To level a heavy table, the user turns each caster's M20 x 2.5 stem by hand. Design what they take hold of. It sits on the caster's flat cap, 68 mm across, which is the datum, and turns with the stem. The leg's end is 52 mm above the cap, and an 18 mm thick lock nut has to fit between, with at least 8 mm left for travel.

With all six legs bearing, the empty table puts up to 1.45 kN on a stem, and nobody should need more than 60 N with each hand. Stay within 100 mm of the axis, since a foot has to reach the brake's release tab, whose tip is 122 mm out. It gets kicked, and lives in grinding dust. 6,000 pieces a year.

Turning the loaded thread takes roughly 0.2 x 1,450 x 0.020 = 5.8 N m. Two opposite arms with balls 60 mm out bring that to 48 N a hand, and pushing on both puts no side force on the stem.

The hub is 32 mm across and 25 high, which leaves 9 mm of travel under the leg. It is threaded M20, screwed down on the cap, and held by an M6 set screw at right angles to the arms.

The 10 mm arms leave the hub low and bend upwards from 30 mm out, so the 22 mm balls ride 9 mm above the cap and fingers get round them. Bending in the arm is only about 20 N/mm², which leaves plenty for kicks.

Bent arms and balls in one piece suit investment casting in steel. The hub is cast solid, then drilled and tapped, and the handle is zinc plated.

The part in CadQuery (millimetres):

```python
"""Levelling handle."""

import math

import cadquery as cq

THREAD_D = 20
HUB_D, HUB_H, ARM_D, ARM_KNEE, ARM_ROOT = 32, 25, 10, 30, 1.5
BALL_D, BALL_REACH, BALL_UP = 22, 60, 20
SET_D = 6
SET_UP = 13


def handle_casting():
    arm_z = ARM_D / 2 + 2
    run, rise = BALL_REACH - ARM_KNEE, BALL_UP - arm_z
    slope = math.atan2(rise, run)
    # distance from each knee to the ends of its bend
    setback = 2 * ARM_D * math.tan(slope / 2)
    bend_x = ARM_KNEE + setback * math.cos(slope)
    bend_z = arm_z + setback * math.sin(slope)

    arms = (
        cq.Workplane("XZ")
        .moveTo(-BALL_REACH, BALL_UP)
        .lineTo(-bend_x, bend_z)
        .tangentArcPoint((-ARM_KNEE + setback, arm_z), relative=False)
        .lineTo(ARM_KNEE - setback, arm_z)
        .tangentArcPoint((bend_x, bend_z), relative=False)
        .lineTo(BALL_REACH, BALL_UP)
    )
    arm_end = cq.Plane(
        origin=(-BALL_REACH, 0, BALL_UP), xDir=(0, 1, 0), normal=(run, 0, -rise)
    )
    balls = (
        cq.Workplane("XY")
        .pushPoints([(-BALL_REACH, 0), (BALL_REACH, 0)])
        .sphere(BALL_D / 2)
        .translate((0, 0, BALL_UP))
    )
    # the hub's seam is turned away from the arms
    hub = (
        cq.Workplane("XY")
        .circle(HUB_D / 2)
        .extrude(HUB_H)
        .rotate((0, 0, 0), (0, 0, 1), -90)
    )
    return (
        cq.Workplane(arm_end)
        .circle(ARM_D / 2)
        .sweep(arms)
        .union(balls)
        .union(hub)
        # the two edges where the arms enter the hub
        .edges()
        .filter(lambda e: ARM_D < abs(e.Center().x) < HUB_D / 2)
        .fillet(ARM_ROOT)
    )


thread_hole = cq.Workplane("XY").circle(THREAD_D / 2).extrude(HUB_H)
set_hole = (
    cq.Workplane("XZ", origin=(0, 0, SET_UP)).circle(SET_D / 2).extrude(-HUB_D)
)

result = handle_casting().cut(thread_hole).cut(set_hole)
```
